This black panel closes the rear end of a robot's head, over its electronics, and is fixed to the head's white shell before that goes on. Heights count from the head's underside and radii from the column's axis: the head's outside is a 241 mm radius at height 0 and leans in 1.5°, and the white shell leaves an opening that reaches 58.2° to each side at height 39.25 mm, with edges leaning in 3° toward the top, a top at 105.5 mm and 27 mm corner radii. A bevel along each side of the head cuts across the opening's upper corners: a cone about a level crosswise axis 90 mm below the underside, with a 199 mm radius at 215 mm from the head's middle and 1.6 mm more for each millimetre inward. A light band ends below at 29 mm, and the shell offers four bosses facing down at 105.2 mm, at radius 216 and ±15° and ±36°, for 3.5 mm thread-forming screws. No screw may show from outside, the panel takes only knocks, and we need 1,000 a year, plus as many for the front end, where a button hole is added.

The panel continues the head's curved surface, so it is a moulded shell with a 3 mm wall. PC-ABS V0 resists knocks and suits a cover over electronics. The same mould serves the front end, where only the button hole is drilled, so it makes 2,000 a year.

It fills the shell's opening with a 0.3 mm gap along its edges. The gap allows for tolerance and keeps the two colours from rubbing. The lower edge stands just above the light band.

Hidden fixing calls for a lip at the top. It is 2.5 mm thick, runs inward to a 209 mm radius over 40° to each side, and lies flat under the shell's bosses. Four 4 mm holes let the screws through from below, where nobody sees them.

The inside corner between lip and wall has a 1.5 mm radius, so a knock on the panel doesn't start a crack there. The rest of the panel is open at the back and bottom, and the core can draw out.

The part in build123d (millimetres):

```python
"""Rear head fascia."""

import math
from functools import cache
from build123d import *

SIDES = (1, -1)
WALL = 3
SEAM = 0.3
COVE = WALL / 2
SHUT_OFF = 3  # the upright seams of the covers lean by this, for there the halves of their moulds shut on each other
TAPPING_CLEAR = 4
SHOULDER_SLOPE, TOP_EDGE_R = 1.6, 12
HEAD_PLAN = (241, 218, 700)
HEAD_DRAFT = 1.5  # the upright walls lean for their moulds
HEAD_R = HEAD_PLAN[0]
VISOR_Z = 29
VISOR_TOP = 105.5
HEAD_CREASE = 108
HEAD_TOP = 118
HEAD_TOP_R = 226
HEAD_SHOULDER = (-90, 109, 215)
VISOR_ANGLE = 58.2
VISOR_CORNER = 27
LIP_T, VISOR_LIP_R, VISOR_LIP_ANGLE, VISOR_BOSS_R, VISOR_BOSSES = 2.5, 209, 40, 216, (-36, -15, 15, 36)


def tan(degrees):
    return math.tan(math.radians(degrees))


def polar(radius, degrees, z=0.0):
    return Vector(radius * math.cos(math.radians(degrees)), radius * math.sin(math.radians(degrees)), z)


def turned(profile):
    """The body of revolution of (radius, z) corners."""
    with BuildPart() as part:
        with BuildSketch(Plane.XZ):
            with BuildLine():
                Polyline(*profile, close=True)
            make_face()
        revolve(axis=Axis.Z)
    return part.part


def cone(radius, z0, z1, lean):
    """A solid of that radius at z0 whose side leans in by that angle."""
    return turned([(0, z0), (radius, z0), (radius - (z1 - z0) * tan(lean), z1), (0, z1)])


def round_corners(sketch, points, radius):
    fillet([sketch.vertices().sort_by_distance(Vector(p))[0] for p in points], radius)


def level_edges(shape, z):
    """The edges that lie at that height."""
    return shape.edges().filter_by(lambda e: all(abs((e @ u).Z - z) < 1e-4 for u in (0, 0.5, 1)))


def creases(shape, least):
    """The edges at which the surface turns by more than that angle."""
    sides = {}
    for face in shape.faces():
        for edge in face.edges():
            sides.setdefault(edge, []).append(face.normal_at(edge @ 0.5))
    return [edge for edge, normals in sides.items() if normals[0].get_angle(normals[-1]) > least]


def drum(plan, inset, z0, z1, end_lean, side_lean, below=0.0):
    """A circle with two bowed sides at z0, as a solid with leaning walls; it runs on below z0."""
    radius, half, bow = plan
    with BuildPart() as part:
        add(cone(radius - inset + below * tan(end_lean), z0 - below, z1, end_lean), rotation=(0, 0, 90))
        for side in SIDES:
            with Locations((0, side * (half - bow))):
                add(cone(bow - inset + below * tan(side_lean), z0 - below - 1, z1 + 1, side_lean), mode=Mode.INTERSECT)
    return part.part


def skin(plan, inset, foot, crease, top, top_radius, end_lean, side_lean, shoulder):
    """The head's outer body, or the room inside it: a drum with a chamfered top and a bevel along each side."""
    axis_z, crest_z, crest_y = shoulder
    radius = plan[0] - (crease - foot) * tan(end_lean)
    slope = math.atan2(top - crease, radius - top_radius)
    edge = top_radius - inset * math.tan(slope / 2)
    with BuildPart() as cap:
        with BuildSketch(Plane.XZ) as profile:
            Polygon((0, foot - 60), (edge + 60, foot - 60), (edge + 60, top - inset - 60 * math.tan(slope)), (edge, top - inset), (0, top - inset), align=None)
            round_corners(profile, [(edge, top - inset)], TOP_EDGE_R - inset)
        revolve(axis=Axis.Z)
    crest = crest_z - axis_z - inset * math.hypot(1, SHOULDER_SLOPE)
    bevel = turned([(0, -1), (crest + (crest_y + 1) * SHOULDER_SLOPE, -1), (crest - 10 * SHOULDER_SLOPE, crest_y + 10), (0, crest_y + 10)])
    with BuildPart() as part:
        add(drum(plan, inset, foot, top + 1, end_lean, side_lean, below=50))
        add(cap.part, rotation=(0, 0, 90), mode=Mode.INTERSECT)
        for side in SIDES:
            outside = Solid.make_box(2 * plan[0] + 20, plan[1], top - crease + 60, Plane((-plan[0] - 10, (side - 1) * plan[1] / 2 + side * 20, crease - 55)))
            add(outside - Plane(origin=(0, 0, axis_z), x_dir=(0, 0, -1), z_dir=(0, side, 0)) * bevel, mode=Mode.SUBTRACT)
        if inset == WALL:
            fillet([e for e in creases(part.part, 1) if e.bounding_box().min.Z > foot], COVE)
    return part.part


@cache
def head_skin(inset=0.0):
    return skin(HEAD_PLAN, inset, 0, HEAD_CREASE, HEAD_TOP, HEAD_TOP_R, HEAD_DRAFT, HEAD_DRAFT, HEAD_SHOULDER)


def end_opening(x, foot, top, corner, fall, gap):
    """What a black end takes out of a white cover: all beyond a leaning edge through x and under top, with a round corner, less a gap."""
    middle, x, top, low, far = (foot + top - corner) / 2, x + gap, top - gap, foot - 80, x + 260
    knee = (x + (top - middle) * tan(SHUT_OFF), top)
    with BuildPart() as part:
        with BuildSketch(Plane.XZ) as side_view:
            Polygon((x + (low - middle) * tan(SHUT_OFF), low), (far, low), (far, top - (far - knee[0]) * tan(fall)), knee, align=None)
            round_corners(side_view, [knee], corner - gap)
        extrude(amount=360, both=True)
    return part.part


@cache
def head_opening(gap=0.0):
    """A sector, so that its edges stand square to the wall."""
    left, right = (end_opening(0, 0, VISOR_TOP, VISOR_CORNER, 0, gap).rotate(Axis.Z, s * (VISOR_ANGLE - 90)) for s in SIDES)
    return left & right


VISOR_HOLES = [tuple(polar(VISOR_BOSS_R, a))[:2] for a in VISOR_BOSSES]


def above(z):
    return Solid.make_box(700, 700, 200, Plane((-350, -350, z)))


@cache
def visor_room():
    """Inside a head fascia: open at the top, but for the lip that screws to the shell."""
    top = VISOR_TOP - SEAM
    with BuildPart() as room:
        add(head_skin(WALL))
        with BuildSketch(Plane.XY.offset(top - LIP_T)):
            Polygon((0, 0), tuple(polar(2 * HEAD_R, -VISOR_LIP_ANGLE))[:2], tuple(polar(2 * HEAD_R, VISOR_LIP_ANGLE))[:2], align=None)
            Circle(VISOR_LIP_R, mode=Mode.SUBTRACT)
            with Locations(*VISOR_HOLES):
                Circle(TAPPING_CLEAR / 2, mode=Mode.SUBTRACT)
        extrude(amount=HEAD_TOP - top + LIP_T, mode=Mode.SUBTRACT)
        fillet(level_edges(room, top - LIP_T).filter_by(GeomType.CIRCLE).group_by(SortBy.RADIUS)[-1], COVE)
    return room.part


@cache
def visor_face():
    return head_skin() & head_opening(SEAM) & above(VISOR_Z + SEAM / 2)


with BuildPart() as fascia:
    add(visor_face())
    add(visor_room(), mode=Mode.SUBTRACT)

result = fascia.part
```
